- Ties the front and rear leg of one side of a drone's landing gear together, just above the ground.
- Datum: the middle of the front foot. The rear foot's middle is 495 mm behind it, in line.
- At each foot the leg ends in a flat toe, 20 mm wide and 6 mm thick, under this part. Its top face is 10.5 mm above the ground.
- Each toe has two 4.5 mm holes, 9 mm before and behind the foot's middle, for M4 × 12 screws driven from below. It ends 8 mm past the hole nearer the other foot.
- A rubber foot 60 mm across encloses each joint.
- A boot or a stone may press the middle down to the ground; it must spring back.
- Mud, pesticide, daily washing.
- 12,000 a year.

The hard case is a boot at mid-span. The part can sink 10.5 mm before the ground stops it, so its thickness decides whether it springs back. With 6 mm of 6061-T6 and both ends held, over the 461 mm between the toes' ends, the stress is 24 × 68,900 × 10.5 × 3 / 461² = 245 MPa. That is below the yield of 276, and the bending falls off toward the screw holes. A thicker bar would be strained more by the same travel.

So it is a plain flat bar, 20 × 6 mm, as wide as the toes it lies on. It is sawn to 529 mm, which leaves 8 mm beyond the outer screws.

The four holes are tapped M4 right through. A 12 mm screw then fills toe and bar exactly, and no nut stands up inside the rubber foot. Stock bar needs only a saw and a drilling jig; powder coat protects it.

CAD program (CadQuery, mm):

```python
"""Skid. The origin lies 215 mm behind the middle of the front foot, level with the toes' top faces; y runs back and z up."""

import cadquery as cq

FOOT_Y = (-215, 280)
FOOT_BOLTS = 9
LEG_T = 6
SKID_W = 20

SKID_ENDS = (FOOT_Y[0] - FOOT_BOLTS - 8, FOOT_Y[1] + FOOT_BOLTS + 8)
SKID_HOLES = [(0, y + s) for y in FOOT_Y for s in (FOOT_BOLTS, -FOOT_BOLTS)]

skid = (
    cq.Workplane("XY")
    .center(0, sum(SKID_ENDS) / 2)
    .rect(SKID_W, SKID_ENDS[1] - SKID_ENDS[0])
    .extrude(LEG_T)
)
holes = cq.Workplane("XY").pushPoints(SKID_HOLES).circle(4 / 2).extrude(LEG_T)

result = skid.cut(holes)
```
